Droplets from a vacuum arc can burn through a thin steel bellows, so the end nearest the contacts needs cover. Heights run toward the contacts from the end of the bellows. There the moving stem steps from a 27.9 mm seat down to an 18 mm shank, and the cover is brazed on that step. The bellows is 38 mm across, with folds 2.5 mm apart, and must move freely. A floating shield's rim lies at +6 mm and comes 3 mm closer as the contacts wear. During assembly everything passes through a 42 mm hole. We make 20,000 bottles a year with one cover each.

A shallow cup over the end of the bellows stops droplets from above and from the side. It is 304L, 0.6 mm thick, which stands the heat better than copper would, and it is nickel plated only where it is brazed, so that the filler wets it.

The outside diameter of 41.5 mm just passes the 42 mm hole. Inside, 40.3 mm leaves 1.15 mm a side round the folds. The skirt hangs 11.4 mm below the floor's underside and covers about four folds, those nearest the arc.

The floor adds only 0.6 mm toward the floating shield, so 2.4 mm remains with fully worn contacts. It is flat to 37.9 mm, practically the width of the bellows. The 18.2 mm hole centres the cup on the shank with 0.1 mm a side.

Such a shallow cup is blanked, drawn and pierced.

The part in CadQuery (millimetres):

```python
"""Bellows shield. Keeps droplets off the first folds."""

import cadquery as cq

SHEET_PLAY = 0.2
DRAW_RADIUS = 2.5  # bend radius at the middle of drawn sheet, in thicknesses
CUP_D, CUP_H, CUP_T = 41.5, 12, 0.6
SHANK_D = 18
CUP_HOLE = SHANK_D + SHEET_PLAY

result = (
    cq.Workplane("XY")
    .workplane(offset=CUP_T - CUP_H)
    .circle(CUP_D / 2)
    .extrude(CUP_H)
    .faces(">Z")
    .edges()
    .fillet((DRAW_RADIUS + 0.5) * CUP_T)
    .faces("<Z")
    .shell(-CUP_T)
    .faces(">Z")
    .workplane()
    .hole(CUP_HOLE)
)
```
